To let an encoder read a gimbal motor's angle, a 6 × 2.5 mm magnet, magnetised across its diameter, has to turn with the motor's hollow shaft and stay within 0.1 mm of its axis. The shaft has a 3 mm bore and ends inside a fixed 12 mm hole; the magnet's far face should lie 3.1 mm beyond the shaft's end, with nothing standing in front of it. There is no load but the magnet's own weight. Twenty are needed a year.

Aluminium leaves the magnet's field alone, and a small turned piece gets its accuracy from being cut in one chucking: the stem and the magnet's seat then run true to each other.

The stem is 2.95 mm across and 4 mm long, bonded in the shaft's bore. The cup's back rests on the shaft's end and sets the height. Its floor is 0.6 mm thick, so the magnet's face comes out at 0.6 + 2.5 = 3.1 mm.

The seat is 6.05 mm across, and the magnet is bonded in it, since with play it could otherwise turn in the cup or drop out. Each fit can shift by half its 0.05 mm play, 0.05 mm together, which is half of what is allowed. The rim is only 2 mm deep and leaves the magnet 0.5 mm proud. At 7.5 mm outside, the cup turns with over 2 mm to spare in the 12 mm hole.

The part in build123d (millimetres):

```python
"""Magnet cup. Its stem is bonded in the motor's hollow shaft, and its back rests on the shaft's end at z = 0."""

from build123d import *

SHAFT_BORE = 3
MAGNET_D = 6
CUP_D, CUP_FLOOR, CUP_DEPTH, CUP_STEM, CUP_PLAY = 7.5, 0.6, 2, 4, 0.05  # holds the magnet within 0.1 of the axis
AXLE_EDGE = 0.3


def turned(*points):
    """A half section of (radius, z) points, to revolve about Z."""
    with BuildSketch(Plane.XZ) as half:
        Polygon(*points, align=None)
    return half.sketch


stem, seat, r, top = (SHAFT_BORE - CUP_PLAY) / 2, (MAGNET_D + CUP_PLAY) / 2, CUP_D / 2, CUP_FLOOR + CUP_DEPTH
with BuildPart() as cup:
    revolve(turned((0, -CUP_STEM), (stem - AXLE_EDGE, -CUP_STEM), (stem, AXLE_EDGE - CUP_STEM), (stem, 0), (r, 0), (r, top), (seat, top), (seat, CUP_FLOOR), (0, CUP_FLOOR)))

result = cup.part
```
